The standing core of a hydraulic grab rotator hangs under an excavator boom on ten M12 screws and two 13 mm pins on a 144 mm circle, centred by a 90 mm spigot, and takes four M18 x 1.5 hoses round its top. Measured down from the boom face, a drum turns on it in a 100 mm bush at 46 to 57 mm and an 85 mm bush at 138.5 to 153.5; a cam with a hexagonal bore, 88.2 across flats, sits at 68.5 to 83.5 on an M88 x 2 ring nut that ends at 99; a valve sleeve of 85.3 bore takes 250 bar oil at 116.5 and 128.5; and a 40 mm stem from below takes two 350 bar lines, 10 mm wide, at 103.5 and 124.5. It holds 80 kN hanging, 1,250 N m and, rarely, 153 kN on the lower bush.

Everything passes through this piece, so the walls between its oil ways decide it. It is 42CrMo4, turned from bar and deep-drilled, with the journals induction hardened and ground to 99.96 and 84.96 mm. The 172 mm head leaves 8 mm of metal outside the boom threads, before the port flats and cap seats are cut.

The two grab ways are 10.5 mm bores at radius 29.5. Where both are plain, that leaves 4.25 mm to the stem's bore, but 3.75 mm at that bore's reliefs and only 2.5 mm at the foot, behind the M14 threads of the end plugs. To the seal grooves under the valve sleeve it leaves about 4 mm; the 12.5 mm bores of the two shock valves, at radius 30, leave 2.65 mm there. The roots of those grooves have a radius of 0.5.

The rare side load bends the shaft with 153 kN x 63.5 mm = 9.7 kN m at the end of the nut's thread. So the thread stands proud and runs out into a relief 85 mm across with a 2 mm radius, which keeps 7.75 mm outside the grab ways. The relief lies inside the cam, which leaves 12 mm for the hexagon.

CAD program (CadQuery, mm):

```python
"""Head shaft, with its lower end at z = 0 and the boom face up at z = 154.

BLOCK_Z, TOP_Z, CAM_Z, KEEPER_Z (the ring nut), SLEEVE_Z, STEM_Z, SHAFT_Z and BOOM_Z are heights above the drum's underside, which lies 22.5 below the shaft.
"""

import math
import cadquery as cq

FRONT = 270  # angles run anticlockwise from +x
EDGE, BREAK = 1.0, 0.5  # chamfers on outer edges, and on holes and pilots
LEAD_R, LEAD_L = 0.5, 1.4  # 20 degree lead-in for seals
RUN_PLAY = 0.04
END_PLAY = 0.1
BASE_H, BLOCK_H, TOP_H = 37.5, 55, 37.5
BLOCK_Z = BASE_H
TOP_Z = BLOCK_Z + BLOCK_H
DRUM_H = TOP_Z + TOP_H
SCREW_D = 12
SCREW_CORE_D = 10.2
PIN_D = 13
PIN_DEPTH = 15
SEAL_DEPTH, SEAL_W = 3.75, 3.15  # grooves of the slipper seals
PORT_D, PORT_PITCH, PORT_THREAD, PORT_DRILL, SPOT_D = 18, 1.5, 14.5, 17, 30
PORT_CORE_D = PORT_D - PORT_PITCH
PASSAGE_D = 10
LOBES = 6
CAM_Z = 101
CAM_T = 15
CAM_STEP = 7  # top of the cam's hexagonal bore, above CAM_Z
CAM_SEAT = CAM_STEP - CAM_T
HEX_AF = 88.2
HEX_PLAY = 0.1
HEX_ROOT = 0.5
KEEPER_H = 15.5
THREAD_D = 88
KEEPER_Z = CAM_Z + CAM_SEAT - KEEPER_H
JOURNAL_D = 100
LOWER_JOURNAL_D = 85
SLEEVE_Z = 54
SLEEVE_BORE = 85.3
SLEEVE_PITCH, GALLERY_W, GALLERY_D = 12, 4, 80
SLEEVE_SEALS, GALLERIES = (-SLEEVE_PITCH, 0, SLEEVE_PITCH), (-SLEEVE_PITCH / 2, SLEEVE_PITCH / 2)
KEY_ANGLE = 60
KEY_Z = 19.5
KEY_D = 4
KEY_DEPTH = 5
STEM_Z = 21.5
NECK_H = 7
STEM_BORE = 40
STEM_L = 66.5
STEM_END_PLAY = 0.5
PAD_H = 1.5
STEM_CHANNELS = (30.5, 51.5)
SHAFT_Z, HEAD_D, HEAD_H = 22.5, 172, 39.5
BOOM_Z = DRUM_H + NECK_H + HEAD_H
SHAFT_L = BOOM_Z - SHAFT_Z
HEAD_Z = SHAFT_L - HEAD_H
BOOM_PCD, BOOM_SCREWS = 144, 10
BOOM_ANGLES = [FRONT + k * 360 / BOOM_SCREWS for k in range(BOOM_SCREWS)]
BOOM_THREAD, BOOM_DRILL = 17, 20
HEAD_PIN_ANGLES = (0, 180)
RECESS_D, RECESS = 90, 5
RECESS_Z = SHAFT_L - RECESS
PORT_Z = SHAFT_L - 20
MOTOR_TURN, MOTOR_FLAT, GRAB_TURN, GRAB_FLAT, GRAB_SIDE, SPOT = 15, 84.5, 45, 83, 7, 0.5
BACK_FLAT_ANGLE, BACK_FLAT = 36, 80.5
FLATS = [(FRONT + s * turn, r) for s in (-1, 1) for turn, r in ((MOTOR_TURN, MOTOR_FLAT), (GRAB_TURN, GRAB_FLAT))] + [(BACK_FLAT_ANGLE, BACK_FLAT)]
CAP_D, CAP_L, CAP_SINK_D, CAP_SPACING = 14, 5, 15.5, 21
FRONT_CAP_FLOOR, FRONT_CAP_SINK = 80, 84
SIDE_CAP_SIDE, SIDE_CAP_Z, SIDE_CAP_FLOOR, SIDE_CAP_SINK = -14, SHAFT_L - 29.5, 76, 81
GAUGE_D = 8
GAUGE_THREAD = 16
GAUGE_DRILL = 18
CENTRE_HOLE_D, CENTRE_HOLE = 5, 6
LIFT_X, LIFT_D, LIFT_CORE_D, LIFT_THREAD, LIFT_DRILL = 33, 6, 5, 8, 11  # threads
MOTOR_TOPS = ((0, -30), (10, -23))
TOP_PLUG_L = 8.5
FILL_AT, FILL_SINK_D, FILL_SINK = (13.5, -8.5), 12, 2
SMALL_PLUG_D = 10
SMALL_PITCH = 1
SMALL_THREAD = 10
HEX_L = 12
HEX_Z = CAM_Z + CAM_STEP - HEX_L - SHAFT_Z
SHOULDER_Z = CAM_Z + CAM_STEP + END_PLAY - SHAFT_Z
HEX_D, NECK_LEAD, NECK_FILLET, GROOVE_ROOT = 95.5, 2.5, 1.5, 0.5
RELIEF_D, RELIEF_R, THREAD_SLOPE = 85, 2, 45  # the thread's relief lies inside the cam
THREAD_RAMP = (THREAD_D - RELIEF_D) / 2 / math.tan(math.radians(THREAD_SLOPE))
RELIEF_Z = HEX_Z - RELIEF_R * (1 + math.tan(math.radians(THREAD_SLOPE / 2)))
THREAD_FROM, THREAD_TO = KEEPER_Z + BREAK - SHAFT_Z, RELIEF_Z - THREAD_RAMP
SLEEVE_LEVEL = SLEEVE_Z - SHAFT_Z
UNION_DEPTH = STEM_Z + STEM_L + PAD_H + STEM_END_PLAY - SHAFT_Z
UNION_RELIEF, UNION_POCKET_D, UNION_POCKET_R = 64.5, 30, 14
UNION_LEVELS = [STEM_Z + z - SHAFT_Z for z in STEM_CHANNELS]
WAY_R, MOTOR_WAY_D = 30, 8  # lengthwise bores
GRAB_WAY_R, GRAB_WAY_D = 29.5, 10.5  # midway between the union's bore and the seal grooves
MOTOR_WAY_ANGLES, GRAB_WAY_ANGLES, SHOCK_ANGLES, DRAIN_ANGLE = (FRONT, FRONT + 26), (FRONT - 75, FRONT + 75), (45, 135), 90
MOTOR_WAY_UP, MOTOR_WAY_DOWN, GRAB_WAY_UP, SHOCK_WAY_UP, DRAIN_UP = 79.5, 78, 122, 41, 79
MOTOR_LINK_D, FEED_D, GAUGE_WAY_D, DRAIN_D, DRAIN_R = 7.5, 6, 6, 4, 15
END_PLUG_D = 14
END_PITCH = 1.5
END_THREAD = 13
END_DRILL = 17.5
END_CORE_D = END_PLUG_D - END_PITCH


def around(r, angle, z=0.0, side=0.0):
    """A point r out at that angle, moved anticlockwise by side."""
    c, s = math.cos(math.radians(angle)), math.sin(math.radians(angle))
    return cq.Vector(r * c - side * s, r * s + side * c, z)


def facing(r, angle, z, side=0.0):
    """A place on the circumference whose z looks outward."""
    return cq.Location(cq.Plane(around(r, angle, z, side), around(0, angle, side=1), around(1, angle)))


def circle_of(r, angles, z, down=False):
    """Places on a bolt circle, on a face that looks up or down."""
    return [cq.Location(around(r, angle, z), cq.Vector(1, 0, 0), 180 * down) for angle in angles]


def at(places, tool):
    """Copies of a tool, one at each place."""
    return tool.newObject([tool.val().moved(place) for place in places])


def half_section(*outline):
    """Half the section of a turned piece, from (radius, height) corners; a third number rounds that corner."""
    section = cq.Sketch().polygon([corner[:2] for corner in (*outline, outline[0])])
    for r, z, radius in (corner for corner in outline if len(corner) == 3):
        section = section.vertices(cq.selectors.NearestToPointSelector((r, z, 0))).fillet(radius).reset()
    return cq.Workplane("XZ").placeSketch(section)


def groove(r, floor, z, width, *root):
    """The corners of a groove from z upward; a further number rounds its roots."""
    return [(r, z), (floor, z, *root), (floor, z + width, *root), (r, z + width)]


def point_of(d):
    """Length of a 118 degree drill point."""
    return d / 2 / math.tan(math.radians(59))


def stepped_bore(*steps, sink=BREAK, point=True, above=0.0):
    """The cutter of a stepped hole: (diameter, depth) steps, a chamfer at its mouth, and a drill point or flat floor."""
    r = steps[0][0] / 2
    outline = [(0, above), (r + sink, above)] + [(r + sink, 0)] * bool(sink and above) + [(r, -sink)] * bool(sink)
    for (d, depth), (next_d, _) in zip(steps, (*steps[1:], (0, 0))):
        outline += [(d / 2, -depth), (next_d / 2, -depth - point_of(d) * (point and not next_d))]
    return half_section(*outline).revolve(360, (0, 0, 0), (0, 1, 0))


def mouth_of(start, end):
    """The start of a drilling, with z looking out of it; none runs along x."""
    out = start - end
    return cq.Location(cq.Plane(start, out.cross(cq.Vector(1, 0, 0)), out))


def head_ports():
    """(spot face radius, angle, side): motor left and right, grab close, grab open."""
    return [(MOTOR_FLAT - SPOT, FRONT + s * MOTOR_TURN, 0) for s in (-1, 1)] + [(GRAB_FLAT - SPOT, FRONT + s * GRAB_TURN, s * GRAB_SIDE) for s in (-1, 1)]


def head_caps():
    """(floor radius, counterbore radius, angle, height, side): the two at the front, then the two at the sides."""
    return ([(FRONT_CAP_FLOOR, FRONT_CAP_SINK, FRONT, PORT_Z + s * CAP_SPACING / 2, 0) for s in (-1, 1)]
            + [(SIDE_CAP_FLOOR, SIDE_CAP_SINK, FRONT + s * GRAB_TURN, SIDE_CAP_Z, s * SIDE_CAP_SIDE) for s in (-1, 1)])


def grab_tops():
    return [around(GRAB_WAY_R, angle, GRAB_WAY_UP - GRAB_WAY_D / 4) for angle in GRAB_WAY_ANGLES]


def gauge_ways():
    """From under three caps to a motor line and both grab lines; the upper front seat is blind, as a boom thread lies behind it."""
    front, _, *sides = [around(floor + CAP_L / 2, angle, z, side) for floor, _, angle, z, side in head_caps()]
    return [(front, cq.Vector(*MOTOR_TOPS[0], front.z), GAUGE_WAY_D),
            *[(seat, top + (seat - top).normalized() * (GAUGE_WAY_D / 2), GAUGE_WAY_D) for seat, top in zip(sides, grab_tops())]]


def shaft_ways():
    """The drillings, as (start, end, diameter), that join ports, lengthwise bores, galleries, valves, gauge plugs and the case."""
    mouths = [around(r - PORT_THREAD / 2, angle, PORT_Z, side) for r, angle, side in head_ports()]
    return [
        *[(around(GRAB_WAY_R, angle), around(GRAB_WAY_R, angle, END_DRILL), END_CORE_D) for angle in GRAB_WAY_ANGLES],
        *[(around(GRAB_WAY_R, angle, END_DRILL), around(GRAB_WAY_R, angle, GRAB_WAY_UP), GRAB_WAY_D) for angle in GRAB_WAY_ANGLES],
        *[(around(WAY_R, angle), around(WAY_R, angle, SHOCK_WAY_UP), END_CORE_D) for angle in SHOCK_ANGLES],
        *[(around(WAY_R, angle), around(WAY_R, angle, MOTOR_WAY_UP), MOTOR_WAY_D) for angle in MOTOR_WAY_ANGLES],
        (around(WAY_R, DRAIN_ANGLE), around(WAY_R, DRAIN_ANGLE, DRAIN_UP), MOTOR_WAY_D),
        *[(cq.Vector(x, y, RECESS_Z), cq.Vector(x, y, RECESS_Z - MOTOR_WAY_DOWN), MOTOR_WAY_D) for x, y in MOTOR_TOPS],
        *[(mouth, cq.Vector(x, y, PORT_Z), MOTOR_LINK_D) for mouth, (x, y) in zip(mouths, MOTOR_TOPS)],
        *[(mouth, top, PASSAGE_D) for mouth, top in zip(mouths[2:], grab_tops())],
        *[(around(LOWER_JOURNAL_D / 2, angle, SLEEVE_LEVEL + z), around(WAY_R, angle, SLEEVE_LEVEL + z), FEED_D)
          for angles in (MOTOR_WAY_ANGLES, SHOCK_ANGLES) for angle, z in zip(angles, GALLERIES)],
        (around(HEX_AF / 2 + EDGE, DRAIN_ANGLE, DRAIN_UP), around(DRAIN_R, DRAIN_ANGLE, DRAIN_UP), DRAIN_D),
        (around(DRAIN_R, DRAIN_ANGLE, UNION_DEPTH), around(DRAIN_R, DRAIN_ANGLE, DRAIN_UP + EDGE), DRAIN_D),
        *gauge_ways(),
    ]


def hexagon_flats():
    """What the cutter takes from round the shaft's hexagon, with a radius under the shoulder."""
    return (
        cq.Workplane("XY", origin=(0, 0, RELIEF_Z))
        .circle(JOURNAL_D)
        .polygon(LOBES, (HEX_AF - HEX_PLAY) / math.cos(math.pi / LOBES))
        .extrude(SHOULDER_Z - RELIEF_Z)
        .faces(">Z").edges("%LINE").fillet(HEX_ROOT)
    )


def sleeve_grooves():
    """The shaft's three seal grooves and two galleries under the valve sleeve, as (lower flank, width, floor radius)."""
    return sorted([(SLEEVE_LEVEL + z - SEAL_W / 2, SEAL_W, SLEEVE_BORE / 2 - SEAL_DEPTH) for z in SLEEVE_SEALS]
                  + [(SLEEVE_LEVEL + z - GALLERY_W / 2, GALLERY_W, GALLERY_D / 2) for z in GALLERIES])


head, land, neck, bore = HEAD_D / 2, (LOWER_JOURNAL_D - RUN_PLAY) / 2, (JOURNAL_D - RUN_PLAY) / 2, STEM_BORE / 2
crest, apex = THREAD_D / 2, RELIEF_D / 2 - (HEX_Z - RELIEF_Z) * math.tan(math.radians(THREAD_SLOPE))
reliefs = [p for z in reversed(UNION_LEVELS) for p in (
    (bore, z + PASSAGE_D / 2 + LEAD_L + BREAK), (bore + LEAD_R, z + PASSAGE_D / 2 + BREAK),
    (bore + LEAD_R, z - PASSAGE_D / 2 - BREAK), (bore, z - PASSAGE_D / 2 - LEAD_L - BREAK))]
shaft = half_section(
    (bore + 2 * LEAD_R, 0), (land - LEAD_R, 0), (land, LEAD_L),
    *[p for z, width, r in sleeve_grooves() for p in groove(land, r, z, width, GROOVE_ROOT)],
    (land, THREAD_FROM - THREAD_RAMP), (crest, THREAD_FROM), (crest, THREAD_TO), (apex, HEX_Z, RELIEF_R),
    (HEX_D / 2 - BREAK, HEX_Z), (HEX_D / 2, HEX_Z + BREAK), (HEX_D / 2, SHOULDER_Z), (neck - EDGE, SHOULDER_Z), (neck, SHOULDER_Z + NECK_LEAD),
    (neck, HEAD_Z, NECK_FILLET), (head - EDGE, HEAD_Z), (head, HEAD_Z + EDGE), (head, SHAFT_L - EDGE), (head - EDGE, SHAFT_L),
    (RECESS_D / 2 + EDGE, SHAFT_L), (RECESS_D / 2, SHAFT_L - EDGE), (RECESS_D / 2, RECESS_Z), (0, RECESS_Z),
    (0, UNION_DEPTH), (bore + LEAD_R, UNION_DEPTH), (bore + LEAD_R, UNION_RELIEF + LEAD_L), (bore, UNION_RELIEF), *reliefs, (bore, 2 * LEAD_L),
).revolve(360, (0, 0, 0), (0, 1, 0))

# Flats for the ports and the type plate
shaft = shaft.cut(at(
    [facing(r, angle, SHAFT_L - HEAD_H / 2) for angle, r in FLATS],
    cq.Workplane("XY").box(HEAD_D / 2, HEAD_H + 2 * EDGE, HEAD_D / 2 - BACK_FLAT, centered=(True, True, False))))

# Hexagon that holds the cam
shaft = shaft.cut(hexagon_flats())

# Seat of the pin that times the valve sleeve
shaft = shaft.cut(at(
    [facing(land, KEY_ANGLE, SLEEVE_LEVEL + KEY_Z)],
    stepped_bore((KEY_D, KEY_DEPTH), (KEY_D - 0.2, KEY_DEPTH + EDGE), sink=0)))

# Pockets from the union's bore into the grab lines
shaft = shaft.cut(at(
    [cq.Location(around(UNION_POCKET_R, angle, z)) for angle, z in zip(GRAB_WAY_ANGLES, UNION_LEVELS)],
    cq.Workplane("XY").cylinder(PASSAGE_D, UNION_POCKET_D / 2)))

# Boom face
shaft = shaft.cut(at(
    circle_of(BOOM_PCD / 2, BOOM_ANGLES, SHAFT_L),
    stepped_bore((SCREW_D, BOOM_THREAD), (SCREW_CORE_D, BOOM_DRILL), sink=0.2)))
shaft = shaft.cut(at(circle_of(BOOM_PCD / 2, HEAD_PIN_ANGLES, SHAFT_L), stepped_bore((PIN_D, PIN_DEPTH))))
for points, cutter in (
    ([(0, 0)], stepped_bore((CENTRE_HOLE_D, CENTRE_HOLE))),
    ([(LIFT_X, 0), (-LIFT_X, 0)], stepped_bore((LIFT_D, LIFT_THREAD), (LIFT_CORE_D, LIFT_DRILL))),
    (MOTOR_TOPS, stepped_bore((MOTOR_WAY_D, TOP_PLUG_L), point=False)),
    ([FILL_AT], stepped_bore((FILL_SINK_D, FILL_SINK), (SMALL_PLUG_D, FILL_SINK + SMALL_THREAD),
                             (SMALL_PLUG_D - SMALL_PITCH, RECESS_Z - UNION_DEPTH), point=False)),
):
    shaft = shaft.cut(at([cq.Location(cq.Vector(x, y, RECESS_Z)) for x, y in points], cutter))

# Hose ports and cap seats
ports = [facing(r, angle, PORT_Z, side) for r, angle, side in head_ports()]
shaft = shaft.cut(at(ports, cq.Workplane("XY").circle(SPOT_D / 2).extrude(2 * SPOT)))
shaft = shaft.cut(at(ports, stepped_bore((PORT_D, PORT_THREAD), (PORT_CORE_D, PORT_DRILL), sink=0.2, point=False)))
for floor_r, sink_r, angle, z, side in head_caps():
    shaft = shaft.cut(at(
        [facing(head, angle, z, side)],
        stepped_bore((CAP_SINK_D, head - sink_r), (CAP_D, head - floor_r), sink=0, point=False, above=EDGE)))

# Oil ways, with threads for gauge plugs, end plugs, shock valves and check valves
shaft = shaft.cut(at(
    [mouth_of(start, end) for start, end, _ in gauge_ways()],
    stepped_bore((GAUGE_D, GAUGE_THREAD), (GAUGE_D - SMALL_PITCH, GAUGE_DRILL), sink=0)))
shaft = shaft.cut(at(
    circle_of(GRAB_WAY_R, GRAB_WAY_ANGLES, 0, down=True) + circle_of(WAY_R, SHOCK_ANGLES, 0, down=True),
    stepped_bore((END_PLUG_D, END_THREAD), sink=0.2, point=False)))
shaft = shaft.cut(at(
    circle_of(WAY_R, MOTOR_WAY_ANGLES, 0, down=True),
    stepped_bore((SMALL_PLUG_D, SMALL_THREAD), (SMALL_PLUG_D - SMALL_PITCH, END_THREAD), sink=0.2)))
for start, end, d in shaft_ways():
    shaft = shaft.cut(at([mouth_of(start, end)], stepped_bore((d, (end - start).Length), sink=0)))

result = shaft
```
